A pump driver for a hobby-built alarm clock plugs into a solderless breadboard, and this is its bare board: outline and drilling, one a year. On the breadboard's 2.54 mm grid it delivers 5 V to one column of a row, takes a control signal two columns on, has a spare ground pin two columns after that, and takes its ground from a rail four pitches further out, where holes come in groups of five with one blank between and the group to be used starts seven columns after the 5 V; pins are 0.64 mm square. Two 2-pole terminal blocks, each 10 × 7.6 mm with 1 mm pins 5 mm apart, take the 13.5 V supply and the pump's leads at up to 0.4 A, and a board plugged in turned by half a turn must not make contact, since that would short the 5 V supply.

Plugging in the wrong way round is the main risk, so the pin strips act as a key. The row strip has six pins, although fewer signals are needed. It spans 5 × 2.54 = 12.7 mm, while a rail's group spans 10.16 mm. If the board is turned round over the same rail, one pin always meets a blank and holds it up. The rail strip has five pins and fills one group.

The board is 1.6 mm FR4, 34 × 22 mm with 1 mm corner radii, etched in copper on both sides.

- **Strips:** the six-way one runs near one long edge. The five-way one is 10.16 mm further across and offset lengthwise by 6.5 pitches, so both match the grid. Their 1.0 mm holes pass the pins' 0.9 mm diagonal.
- **Terminals:** 1.3 mm holes for the 1 mm pins. The two blocks stand side by side along the opposite long edge, so their wires leave outward.

The model, in CadQuery:

```python
"""Driver board."""

import cadquery as cq

PCB = 1.6
GRID = 2.54
DRIVER_L = 34
DRIVER_W = 22
DRIVER_CORNER = 1
DRIVER_HEADERS = {"J3": (-3 * GRID, -8.5), "J4": (3.5 * GRID, -8.5 + 4 * GRID)}
DRIVER_TERMINALS = {"J1": (-11.5, 6.8), "J2": (0.5, 6.8)}
HEADER_PINS, HEADER_DRILL = 5, 1
DRIVER_WAYS = {"J3": 6, "J4": HEADER_PINS}  # J3 keys the board: turned round, its six pins don't enter a rail's group of five holes
TERMINAL_PITCH = 5
TERMINAL_DRILL = 1.3

board = (
    cq.Workplane("XY")
    .box(DRIVER_L, DRIVER_W, PCB, centered=(True, True, False))
    .edges("|Z")
    .fillet(DRIVER_CORNER)
)
for reference, middle in DRIVER_HEADERS.items():
    board = board.cut(
        cq.Workplane("XY")
        .center(*middle)
        .rarray(GRID, GRID, DRIVER_WAYS[reference], 1)
        .circle(HEADER_DRILL / 2)
        .extrude(PCB)
    )
for middle in DRIVER_TERMINALS.values():
    board = board.cut(
        cq.Workplane("XY")
        .center(*middle)
        .rarray(TERMINAL_PITCH, TERMINAL_PITCH, 2, 1)
        .circle(TERMINAL_DRILL / 2)
        .extrude(PCB)
    )

result = board
```
